A hobby servo moves the glass of a drinks robot between two rows of bottles, 150 mm apart. I need the gear on its shaft. It will run on a straight fixed rack, 5 thick, that we cut to match; the rack's pitch line lies 20 mm from the shaft.

Take the top of the servo's disc horn as datum. The horn is 20 across, with four M3 threads on a 14 mm circle, and its centre screw stands 1.5 high and 5.4 across. The tray's underside is 9.6 above the datum and must stay clear of the gear and its screws. The rack lies level with the gear, from 0 to 5.

The servo turns without end. It gives 1 N m stalled and a third of that steadily. A few tenths of a millimetre of play at the teeth do no harm, but jamming does. Drips of drink are possible. Make 40 a year.

At 1 N m and 20 mm the teeth see 50 N when the servo stalls and 17 N in steady use. That is little enough for a gear laser-cut from plastic sheet, which costs minutes where a hobbed gear needs a supplier.

The drips decide the sheet: 5 mm acetal, which drink doesn't harm. Acrylic would carry the load, but spirits craze it under stress, most of all at a laser-cut edge, and every tooth is one, so teeth could crack off. The laser needs good extraction for acetal, as the fumes hold formaldehyde. Please cut the rack from the same sheet, as its teeth meet the same force and the same drips.

I choose module 2 with 20 teeth and a 20° pressure angle. In 5 mm sheet the stalled root stress is 50 / (5 x 2 x 0.32), about 16 MPa, where acetal yields at about 60. Module 1 would come to about 26 and leave finer teeth to wear.

The thickness also follows from the tray. Button heads add 1.65, so 5 mm sheet ends at 6.65 of the 9.6. Sheet of 8 would touch.

Each tooth is thinned by 0.15 at the pitch circle. With as much taken from the rack there is 0.3 of backlash, so the play of a bolted-up carriage can't jam the teeth. The centre hole of 6 clears the horn's screw, and four 3.4 holes take the M3 screws.

The model, in CadQuery:

```python
"""Pinion, laser-cut from 5 mm acetal, as spirits craze acrylic. Module 2, 20 teeth, 20 degrees; each flank is one arc through three points of the involute."""

import math
import cadquery as cq

THIN = 5
CLEAR = {3: 3.4, 4: 4.5, 5: 5.5}
HORN_PCD = 14
MODULE = 2
PINION_TEETH = 20
BACKLASH = 0.3
PINION_R = MODULE * PINION_TEETH / 2

HORN_SCREWS = [(HORN_PCD / 2 * a, HORN_PCD / 2 * b) for a, b in ((1, 0), (0, 1), (-1, 0), (0, -1))]

angle = math.radians(20)
base, root, tip = PINION_R * math.cos(angle), PINION_R - 1.25 * MODULE, PINION_R + MODULE


def flank(r, side):
    roll = math.acos(base / max(r, base))
    turn = (math.pi * MODULE - BACKLASH) / (4 * PINION_R) + math.tan(angle) - angle - math.tan(roll) + roll
    return r * math.cos(turn), side * r * math.sin(turn)


tooth = (
    cq.Workplane("XY")
    .moveTo(*flank(root - 1, 1))
    .lineTo(*flank(base, 1))
    .threePointArc(flank(PINION_R + 0.3, 1), flank(tip, 1))
    .lineTo(*flank(tip, -1))
    .threePointArc(flank(PINION_R + 0.3, -1), flank(base, -1))
    .lineTo(*flank(root - 1, -1))
    .close()
    .extrude(THIN)
)

pinion = cq.Workplane("XY").circle(root).extrude(THIN)
for i in range(PINION_TEETH):
    pinion = pinion.union(tooth.rotate((0, 0, 0), (0, 0, 1), i * 360 / PINION_TEETH))

bore = cq.Workplane("XY").circle(6 / 2).extrude(THIN)
screws = cq.Workplane("XY").pushPoints(HORN_SCREWS).circle(CLEAR[3] / 2).extrude(THIN)

result = pinion.cut(bore).cut(screws)
```
